A glass-loading carriage runs on four wheels at up to 0.33 m/s. Reckon with 18 kN on a wheel. The rail's head is 38 mm wide with 6 mm rounded edges. Separate rollers steer the carriage, so the wheel only has to carry, but it may sit up to 8 mm to either side of the rail's middle.

The axle is 40 mm in diameter, with a key 12 mm wide, 8 mm high and 50 mm long, let 5 mm into it. Two of the wheels are driven, with 190 N m each; I want all four the same. The wheel turns between two plates 70 mm apart, under a beam that is 198 mm above the rail. Spacers on the axle bear on its sides. Expect glass grit on the rail. We make 240 a year.

With steering left to the rollers, the wheel can be a plain cylinder without flanges, turned from C45 bar. I choose 180 mm in diameter: large for low contact stress, with 18 mm left under the beam.

The width is 60 mm. The rail's head is 38, so the tread overhangs by 11 mm each side and still covers it at 8 mm of wander. In the 70 mm gap, 5 mm stays free on each side.

Only about 26 mm of the head is flat. On that, 18 kN at a radius of 90 mm gives roughly 530 MPa of contact stress, and grit makes it worse, so the tread is induction hardened. It is then ground together with the bore, which keeps it true to the axle. Edges are chamfered 2 mm.

The keyway is broached right through. At 190 N m the key presses its side with about 80 MPa.

CAD program (CadQuery, mm):

```python
"""Travel wheel."""

import cadquery as cq

WHEEL_D = 180
WHEEL_W = 60
WHEEL_EDGE = 2
AXLE_D = 40
AXLE_KEY = (12, 8, 50, 5)  # DIN 6885: width, height, length, depth in the shaft


def key_top(d, key):
    """How far a hub's keyway reaches from the axis."""
    return d / 2 + key[1] - key[3] + 0.3


def hub_keyway(d, key, z0, z1):
    return (
        cq.Workplane("XY", origin=(0, 0, z0))
        .rect(key_top(d, key), key[0], centered=(False, True))
        .extrude(z1 - z0)
    )


a, r, h = AXLE_D / 2, WHEEL_D / 2, WHEEL_W / 2
half = [(a, h - 0.5), (a + 0.5, h), (r - WHEEL_EDGE, h), (r, h - WHEEL_EDGE)]

result = (
    cq.Workplane("XZ")
    .polyline(half + [(x, -z) for x, z in half[::-1]])
    .close()
    .revolve(360, (0, 0, 0), (0, 1, 0))
    .cut(hub_keyway(AXLE_D, AXLE_KEY, -h, h))
)
```
